- Carries the rotor of a small motor at 12,300 rpm, both ways, and turns the gearbox's first pinion.
- Datum: the motor's front face; plus is forward, all in mm.
- Bearings: oil-soaked bronze bushes, bore 1.53, from −0.8 to 1.2 and from −27.6 to −25.6.
- Steel core, bore 1.55, from −17.75 to −3.75.
- Plastic insulators, bore 1.5, reach from the core to −1.15 and to −20.35.
- Commutator hub, bore 1.525 to 1.59, from −25.25 to −20.35.
- Plastic thrust washers, bore 1.55, free on the shaft, from −1.15 to −0.95 and from −25.45 to −25.25. That leaves 0.15 of end play at each bush.
- Pinion, bore 0.9, from 1.95 to 2.95. It is fitted last, from the front, and must stop at 1.95.
- Core, insulators, hub and pinion must turn with the shaft without slipping.
- The rear housing ends at −28.1 and has a 2.4 hole for a support.
- Stall torque: 8.1 mN m. 200,000 a year.

A 1.5 mm journal gives the bushes 0.03 mm of play. The shaft is turned from bar, which gives the thin end a square shoulder, then knurled, hardened and ground: the journals need the hardness, and so do knurls that must bite into steel.

One straight knurl, 1.6 mm across, holds core, insulators and commutator. It runs from −22.8 to −1.75, so it grips the front half of the hub and stays clear of both bearings.

For the pinion the shaft steps down to a second knurl of 1.0 mm, 1.0 long. The step passes through the front bush, leaves the pinion a thicker rim and gives it a shoulder at exactly 1.95. Stalled, the thin end twists at 8.1/0.196 = 41 MPa, which is little.

At the rear the shaft ends 0.2 mm beyond its bush, where an anvil can reach it through the housing's hole while the pinion is pressed on.

The part in CadQuery (millimetres):

```python
"""Rotor shaft. The pinion's knurled seat is stepped down: it clears the front bush, leaves the pinion a thick rim and stops it on a shoulder.

The part stands on its rear end, at z = 0, with the pinion's end up. Names in _Z count from the motor's front face, which lies at z = 27.8 on the part.
"""

import cadquery as cq

ROTOR_END_PLAY = 0.15
EDGE = 0.1  # broken edges of the small pieces
LEAD_IN = 0.15
MOTOR_PINION_Z, MOTOR_PINION_W = 1.95, 1
CAN_L = 27
WALL = 0.5
BOSS_H = 1.7
STAKE_DEEP = 0.3
END_PLATE_Z = -CAN_L + 2 * STAKE_DEEP + WALL  # its inner face
BEARING_L = 2
FRONT_BEARING_Z = BOSS_H - WALL - BEARING_L
REAR_BEARING_Z = END_PLATE_Z - BOSS_H
AXLE_D = 1.5
KNURL_D = 1.6
PINION_KNURL_D = 1
AXLE_END_Z = REAR_BEARING_Z - 0.2
WASHER_T = 0.2
SHEET_T, SHEETS = 0.5, 28
CORE_L = SHEET_T * SHEETS
STAR_T = 0.6
TUBE_L = 2
CORE_TOP_Z = FRONT_BEARING_Z - ROTOR_END_PLAY - WASHER_T - TUBE_L - STAR_T
CORE_Z = CORE_TOP_Z - CORE_L
COMMUTATOR_Z = CORE_Z - STAR_T - TUBE_L
COMMUTATOR_L = COMMUTATOR_Z - (REAR_BEARING_Z + BEARING_L + ROTOR_END_PLAY + WASHER_T)
KNURL_Z, KNURL_TOP_Z = COMMUTATOR_Z - COMMUTATOR_L / 2, CORE_TOP_Z + TUBE_L

shoulder = MOTOR_PINION_Z - AXLE_END_Z
shaft = (
    cq.Workplane("XY")
    .circle(AXLE_D / 2)
    .extrude(shoulder)
    .faces("<Z").edges().chamfer(LEAD_IN)
    .faces(">Z").edges().chamfer(EDGE)
)
pinion_seat = (
    cq.Workplane("XY", origin=(0, 0, shoulder))
    .circle(PINION_KNURL_D / 2)
    .extrude(MOTOR_PINION_W)
    .faces(">Z").edges().chamfer(EDGE)
)
# straight knurl under commutator, insulators and core
knurl = (
    cq.Workplane("XY", origin=(0, 0, KNURL_Z - AXLE_END_Z))
    .circle(KNURL_D / 2)
    .extrude(KNURL_TOP_Z - KNURL_Z)
)

result = shaft.union(pinion_seat).union(knurl)
```
